An air line oiler hangs under the control console of a rock drill, with a shut-off cock on top of it. This bracket joins them to the console's upright.

Datum: the upright's axis, at its lower end.

- Upright: square tube, 40 mm, welded on the bracket's upper side.
- Oiler: a block 80 mm square, its axis 84 mm to the side, its flat top against the bracket. Two M8 threads, 16 deep, lie diagonally at +29, +29 and -29, -29 mm from its axis.
- Cock: screws down into the oiler's top through the bracket. Its hexagon is 38 mm across flats and must be free to turn.
- Load: 6 kg of fittings, and a hose that drags with 300 N. The hose's stiff end leaves the oiler's front and reaches 186 mm out from the oiler's axis, square to the line from the upright.
- Outdoors, with shaking from the hammer.
- 40 a year.

Upright and oiler sit on opposite sides of one level, so a flat plate joins them without a bend. It is laser-cut from S235, 154 x 84 mm and 8 mm thick, with 8 mm corners.

The load acts 64 mm from the upright's face: 360 N × 64 mm = 23 N m, which is 26 MPa in the full width. A hose that pulls downward also twists the plate: 300 N × 186 mm = 56 N m, which is 33 MPa of shear. Together they amount to 63 MPa, and S235 yields at 235 MPa. That leaves plenty for shaking, and for someone hauling on the hose.

The plate reaches 8 mm beyond the tube at its end, and 22 mm at each side, so a fillet weld fits all round. At the other end it covers the oiler with 2 mm to spare.

A 50 mm hole passes the cock, whose hexagon is 44 mm over its corners. The cock therefore seals on the oiler itself, and the plate is in no air joint. Two 9 mm holes take M8 x 20 bolts, which leaves 12 mm in the oiler's threads.

The model, in CadQuery:

```python
"""Oiler plate. Its underside lies on z = 0, so the upright's lower end, the datum, is at z = 8."""

import cadquery as cq

SIDES = (-1, 1)
CLEAR = {5: 5.5, 6: 6.6, 8: 9, 10: 11, 12: 13.5, 16: 17.5, 20: 22}
TUBE_W = 40
OILER_X = 84
OILER_PLATE_T = 8
OILER_PLATE_W = 84
OILER_BOLTS = [(s * 29, s * 29) for s in SIDES]


def block(x, y, z, r=0):
    """A block over three spans, its upright edges rounded."""
    body = cq.Workplane("XY", origin=(x[0], y[0], z[0])).box(
        x[1] - x[0], y[1] - y[0], z[1] - z[0], centered=False
    )
    return body.edges("|Z").fillet(r) if r else body


def make_oiler_plate():
    return (
        block(
            (-TUBE_W / 2 - 8, OILER_X + OILER_PLATE_W / 2),
            (-OILER_PLATE_W / 2, OILER_PLATE_W / 2),
            (0, OILER_PLATE_T),
            8,
        )
        .faces(">Z")
        .workplane(origin=(OILER_X, 0, OILER_PLATE_T))
        .hole(2 * 25)
        .pushPoints(OILER_BOLTS)
        .hole(CLEAR[8])
    )


result = make_oiler_plate()
```
